Carry a drone's battery (155 by 71 by 71, 1.42 kg, on a 1 mm pad, two straps 20 by 2) in and out through the tail. Datum: deck top at the aircraft's middle, x aft. Two rails, x −56 to 92, y ±39 to ±48.5, 9 high, have grooves from z 3.5 to 5.8, reaching y ±41.3. The pack's centre is at x 22. You also carry its power plug, 10 by 21 by 16, glued in, which meets a socket at x 46, y 45, z 29.5; the socket floats 0.5 mm. A self-latching M6 plunger, with a 4 mm pin, must drop into a 6 mm deck hole at (109,−24). The shut hatch has buffers at x 120, y ±35, z 2 to 8, which should hold you home if the plunger fails. The hatch opening is 109 wide. A 20 mm webbing loop pulls you out. Landings reach 3 g. 120 a year.

Floor, rim, plug pocket and latch boss are one sintered PA12 piece, so plug and runners cannot shift against each other.

The 2 mm floor is the runner: 82 mm wide, with 0.3 mm of play in the grooves. Its nose tapers by 3.5 mm a side and is bevelled, so it finds the rails by feel. Two wings stop it on the rails' aft ends, which sets how far the plug mates.

The plug's pocket stands outside the rim, braced back to a wing by a wall and a shelf, because it takes the mating force. Its mouth widens by 1 mm a side over 3 mm and centres the floating socket before the contacts meet.

A boss with an 8 mm hole, 12 deep, takes the plunger's threaded insert. A 7 mm hole would be about 1 mm too small for an M6 insert, as it leaves only 0.5 mm round the thread. The boss is 16 by 15, which leaves 3.5 mm of wall or more. Two horns end at x = 119, 1 mm short of the buffers. The straps pass slots of 21 by 3, the loop goes round a bar at the tail, and three windows lighten the floor.

The part in FreeCAD (millimetres):

```python
"""Battery tray, in its place in the aircraft; z = 0 lies 19 mm below the deck's top."""

import FreeCAD as App
import Part
from FreeCAD import Vector

BUFFER_X = 120
BUFFER_Y = 35
PLATE_T = 2
FRAME_TOP = 17
DECK_Z = FRAME_TOP + PLATE_T
PACK = (155, 71, 71)
PACK_X = 22
TRAY_Z, TRAY_T, TRAY_HALF, TRAY_INSIDE, TRAY_RIM, HORN, HORN_GAP = 22.5, 2, 41, 36.8, 34.5, (4, 8), 1
STRAP_X = (-20, 76)
STRAP_W = 20
STRAP_T = 2
RAIL_X = 18
RAIL_L = 148
RAIL_Y = 39
RAIL_W = 9.5
RAIL_H = 9
NOSE_L = 12
NOSE_TAPER = 3.5
NOSE_BEVEL = 1
XT90 = (10, 21)
XT90_Y = 45
XT90_Z = 48.5
MATE_X = 46
XT90_PLUG_L = 16
SHROUD_X = 33.5
SHROUD_WALL = 2.3
FUNNEL = (3, 1)
LOCK_AT = (109, -24)
LOCK_FOOT = DECK_Z + 1.5
LOCK_INSERT = 8  # hole for an M6 threaded insert
LOCK_BOSS = (16, 15)
LOCK_THREAD = 12
LOOP_BAR = (105, 110, 24.5, 32.5)


def outline(points):
    """A closed wire through points (x, y, z)."""
    points = [Vector(*p) for p in points]
    return Part.makePolygon(points + points[:1])


def both_sides(half):
    return [*half, *[(x, -y, z) for x, y, z in reversed(half)]]


def centred_box(length, width, height, x, y, z):
    """A box centred on (x, y), standing on z."""
    return Part.makeBox(length, width, height, Vector(x - length / 2, y - width / 2, z))


def rounded_box(length, width, height, radius, x, y, z):
    """A centred box with rounded upright edges."""
    box = centred_box(length, width, height, x, y, z)
    return box.makeFillet(radius, [e for e in box.Edges if e.BoundBox.ZLength > height / 2])


front, rear, floor = PACK_X - PACK[0] / 2 - 0.5, PACK_X + PACK[0] / 2 + 0.5, TRAY_Z + TRAY_T
nose, tail, stop, shelf = front - NOSE_L / 2, rear + 2, RAIL_X + RAIL_L / 2, DECK_Z + RAIL_H + 0.7
back, outer, top = MATE_X + XT90_PLUG_L + 2, XT90_Y + XT90[0] / 2 + SHROUD_WALL, XT90_Z + XT90[1] / 2 + SHROUD_WALL

base = outline(both_sides([(nose, TRAY_HALF - NOSE_TAPER, TRAY_Z), (nose + NOSE_L, TRAY_HALF, TRAY_Z), (tail, TRAY_HALF, TRAY_Z)]))
tray = Part.Face(base).extrude(Vector(0, 0, TRAY_T))
tray = tray.makeChamfer(NOSE_BEVEL, [
    e for e in tray.Edges
    if e.BoundBox.ZMax < TRAY_Z + TRAY_T / 2 and e.CenterOfMass.x < nose + NOSE_L
])

rim = rounded_box(rear - front + 4, 2 * TRAY_INSIDE + 3.6, TRAY_RIM - floor, 2, PACK_X, 0, floor)
# the wings that stop it on the rails' ends
wings = Part.makeBox(tail - stop, 2 * (RAIL_Y + RAIL_W), TRAY_RIM - floor, Vector(stop, -RAIL_Y - RAIL_W, floor))
tray = tray.multiFuse([rim, wings])
tray = tray.cut(centred_box(rear - front, 2 * TRAY_INSIDE, TRAY_RIM, PACK_X, 0, floor))

# the plug's pocket, braced back to the wing by a wall and a shelf
pocket = Part.makeBox(back - SHROUD_X, outer - TRAY_INSIDE, top - shelf, Vector(SHROUD_X, TRAY_INSIDE, shelf))
brace_wall = Part.Face(outline([
    (back, RAIL_Y, shelf), (stop, RAIL_Y, shelf), (stop, RAIL_Y, TRAY_RIM), (stop - 6, RAIL_Y, TRAY_RIM), (back, RAIL_Y, top),
])).extrude(Vector(0, 2, 0))
brace_shelf = Part.Face(outline([
    (back, TRAY_INSIDE, shelf), (stop, TRAY_INSIDE, shelf), (stop, RAIL_Y + RAIL_W, shelf), (back, outer, shelf),
])).extrude(Vector(0, 0, 2.5))
tray = tray.multiFuse([pocket, brace_wall, brace_shelf])

for length, play in ((MATE_X - SHROUD_X, 0.4), (back - 2 - SHROUD_X, 0.2), (back - SHROUD_X, -2)):
    width, height = XT90[0] + play, XT90[1] + play
    tray = tray.cut(Part.makeBox(length, width, height, Vector(SHROUD_X, XT90_Y - width / 2, XT90_Z - height / 2)))

# the funnel, which centres the socket before the contacts meet
sections = []
for x, play in ((SHROUD_X, 0.4 + 2 * FUNNEL[1]), (SHROUD_X + FUNNEL[0], 0.4)):
    y, z = (XT90[0] + play) / 2, (XT90[1] + play) / 2
    sections.append(outline([(x, XT90_Y + i * y, XT90_Z + j * z) for i, j in ((-1, -1), (1, -1), (1, 1), (-1, 1))]))
tray = tray.cut(Part.makeLoft(sections, True))

for x in STRAP_X:
    for s in (1, -1):
        tray = tray.cut(centred_box(STRAP_W + 1, STRAP_T + 1, TRAY_T, x, s * (PACK[1] / 2 + STRAP_T / 2 + 0.2), TRAY_Z))
for x in (PACK_X - 48, PACK_X, PACK_X + 48):
    tray = tray.cut(rounded_box(36, 44, TRAY_T, 8, x, 0, TRAY_Z))
for x in STRAP_X:  # the straps pass through gaps in the rim
    tray = tray.cut(centred_box(STRAP_W + 1, 2 * RAIL_Y, TRAY_RIM, x, 0, floor))

# the horns: the hatch does not shut until the tray is home, and then holds it there
horns = [
    Part.makeBox(BUFFER_X - HORN_GAP - tail, *HORN, Vector(tail, s * BUFFER_Y - HORN[0] / 2, TRAY_Z))
    for s in (1, -1)
]

# the bar for the pull loop
bar_h = LOOP_BAR[3] - LOOP_BAR[2]
bar = Part.makeBox(LOOP_BAR[1] - tail, STRAP_W + 9, bar_h, Vector(tail, -(STRAP_W + 9) / 2, LOOP_BAR[2]))
bar = bar.cut(Part.makeBox(LOOP_BAR[0] - tail, STRAP_W + 1, bar_h, Vector(tail, -(STRAP_W + 1) / 2, LOOP_BAR[2])))

# the boss for the plunger, whose pin drops into a wide hole in the deck
boss = rounded_box(*LOCK_BOSS, LOCK_THREAD, 3, LOCK_AT[0] - 0.5, LOCK_AT[1], LOCK_FOOT)
boss = boss.cut(Part.makeCylinder(LOCK_INSERT / 2, LOCK_THREAD, Vector(*LOCK_AT, LOCK_FOOT)))

result = tray.multiFuse([*horns, bar, boss]).removeSplitter()
Part.show(result)
```
